When a catapult pushes this drone off its rail, 790 N of forward pull arrives in a flat battery tray, 56 mm wide, and part of it must pass into the thin belly shell below. The part for this sits on the centre line between two cross frames, whose facing sides are at y = 620 and y = 691 behind the nose; the tray's underside is at z = -54 from the fuselage axis, and the shell's inside rises gently from z = -64.1 at the front to z = -62.6 at the rear. Yearly need: 120.

The pull runs along the gap, so the part works in shear between tray and belly. An upright plate on the centre line does this with two long glued edges. I rout it from 4 mm phenolic laminate, which takes epoxy well and needs no forming; a laser would char the very edges that are glued.

It is 70.7 mm long and fills the room between the frames but for 0.15 mm of glue at each end. Its top is straight. Its lower edge follows the belly, so the height falls from 9.8 mm in front to 8.3 mm behind, and the glue line stays even.

The top edge has 70.7 × 4 = 283 mm² of bond. Even if the whole 790 N went this way, the glue would see 2.8 MPa.

The model, in build123d:

```python
"""Keel. Leads the launch's pull from the tray into the belly.

Drawn lying on its side: x runs aft from the nose and y up from the fuselage axis, which are the brief's y and z.
The thickness runs along z from 0 to 4; its middle stands on the drone's centre line.
"""

import math
from build123d import *

GLUE = 0.15
FRAME_T = 2
BEAM_T = 4
HULL = ((268, 80, 80, 80, 2), (470, 74, 69, 79, 2.3), (720, 69, 63, 73, 2.3), (890, 58, 58, 58, 2))
HULL_END = HULL[-1][0]
SHELL = 1
LINING = SHELL + GLUE
BATTERY_FRAME_Y = 620
BULKHEAD_Y = 693
TRAY_TOP = -50
TAIL = ((58, 890), (53.5, 922), (43.5, 955), (34, 988), (29.5, 1022), (29, 1058))  # radius, y
TAIL_BLEND = 40
UP = (0, 0, 1)


def steps(start, end, count):
    return [start + (end - start) * k / count for k in range(count + 1)]


def smooth(points):
    return Edge.make_spline([Vector(p) for p in points], parameters=steps(0, 1, len(points) - 1))


def between(one, other):
    """The closed outline between two rows of points that run the same way."""
    return Wire([smooth(one), Edge.make_line(one[-1], other[-1]), smooth(other[::-1]), Edge.make_line(other[0], one[0])])


def fair(rows, y):
    """The other values of the rows at y, on the fair curve through them."""
    weights = [math.prod((y - other[0]) / (row[0] - other[0]) for other in rows if other is not row) for row in rows]
    return [sum(w * row[k] for w, row in zip(weights, rows)) for k in range(1, len(rows[0]))]


def hull_row(y):
    """Half width, belly, back and fullness at y; behind its last row the fuselage runs smoothly into the round tail."""
    t = min(max((y - HULL_END) / TAIL_BLEND, 0), 1)
    share, (radius,) = t * t * (3 - 2 * t), fair([row[::-1] for row in TAIL], y)
    return [(1 - share) * body + share * tail for body, tail in zip(fair(HULL, y), (radius, radius, radius, 2))]


stations, top = steps(BATTERY_FRAME_Y + GLUE, BULKHEAD_Y - FRAME_T - GLUE, 4), TRAY_TOP - BEAM_T - GLUE
with BuildPart() as keel:
    with BuildSketch():
        add(Face(between([(y, LINING - hull_row(y)[1]) for y in stations], [(y, top) for y in stations])))
    extrude(amount=BEAM_T, dir=UP)

result = keel.part
```
